Please design the corner post of a pump tower, four per tower and 480 a year.

It stands on a 6 mm floor plate and carries an 8 mm top plate; the faces between which it fits are 401 mm apart. Each plate is fixed to it by one M5 × 16 countersunk screw on its axis. Sheet panels close the tower: they lie against the post's front and back, with M3 screws at 27, 207 and 372 mm above the floor plate's top face, on the post's centre line.

A dosing arm is bolted to the top plate. When somebody leans on its end, the worst post is pushed with about 400 N, or pulled with about 300 N. The panels stop the frame from leaning sideways. Some acid vapour may get in.

Panels want flat faces to lie on, so the post is square: 14 mm 6061-T6 bar with 2 mm corner radii, sawn to 401 mm, drilled and tapped.

Each end has an M5 thread 12 mm deep. The floor's screw uses 10 mm of it, the top plate's 8. The tap drill ends less than 16 mm in, well short of the first cross hole at 27.

Three M3 holes run right through from front to back, so one drilling serves the panels on both sides.

The load is small for this section: 400 N on the 150 mm² beside a cross hole is under 3 MPa, and as a column with hinged ends it would buckle only at π² × 69,000 × 3,053 / 401², about 13 kN. The width comes from the threads and the flat faces, not from strength.

The part in build123d (millimetres):

```python
"""Upright. z counts from the bench under the tower: the floor plate's top face is at z = 83, so the brief's heights are z - 83."""

from build123d import *

UP = (0, 0, 1)
DOWN = (0, 0, -1)
FRONT = (0, -1, 0)
MIDDLE = [(0, 0)]
CUT = Mode.SUBTRACT
THREAD = {2.5: 0.45, 3: 0.5, 4: 0.7, 5: 0.8, 6: 1, 8: 1.25}
FLOOR_TOP = 83
TOP_Z = 484
UPRIGHT = 14
UPRIGHT_HOLES = (110, 290, 455)


def on(spots, z, way=UP):
    return [Pos(x, y, z) * (Rot() if way == UP else Rot(180, 0, 0)) for x, y in spots]


def on_wall(spots, y, way=FRONT):
    """Places at (x, z) on an upright wall."""
    return [Pos(x, y, z) * Rot(90 if way == FRONT else -90, 0, 0) for x, z in spots]


def turned(*points, mode=Mode.ADD):
    """Revolves the outline (diameter, z) about Z; a third number rounds that corner."""
    with BuildSketch(Plane.XZ) as section:
        Polygon(*[(p[0] / 2, p[1]) for p in points], align=None)
        for d, z, r in (p for p in points if len(p) == 3):
            fillet(section.vertices().sort_by_distance((d / 2, z))[0], r)
    revolve(section.sketch, Axis.Z, mode=mode)


def hole(places, *steps):
    """Cuts a hole of (diameter, depth) steps into the face at each place."""
    with BuildPart() as cutter:
        turned((0, 0), *[(d, -depth) for d, depth in steps], *([(0, -steps[-1][1])] if steps[-1][0] else []))
    with Locations(*places):
        add(cutter.part, mode=CUT)


def drill(places, d, depth):
    hole(places, (d, 0), (d, depth))


def tap(places, m, depth):
    """A blind thread; the tap drill goes three pitches deeper."""
    core, end = m - THREAD[m], depth + 3 * THREAD[m]
    hole(places, (m, 0), (m, depth), (core, depth), (core, end), (0, end + 0.3 * core))


with BuildPart() as part:
    with BuildSketch(Plane.XY.offset(FLOOR_TOP)):
        RectangleRounded(UPRIGHT, UPRIGHT, 2)
    extrude(amount=TOP_Z - FLOOR_TOP)
    tap(on(MIDDLE, FLOOR_TOP, DOWN) + on(MIDDLE, TOP_Z), 5, 12)
    drill(on_wall([(0, z) for z in UPRIGHT_HOLES], -UPRIGHT / 2), 3, UPRIGHT)

result = part.part
```
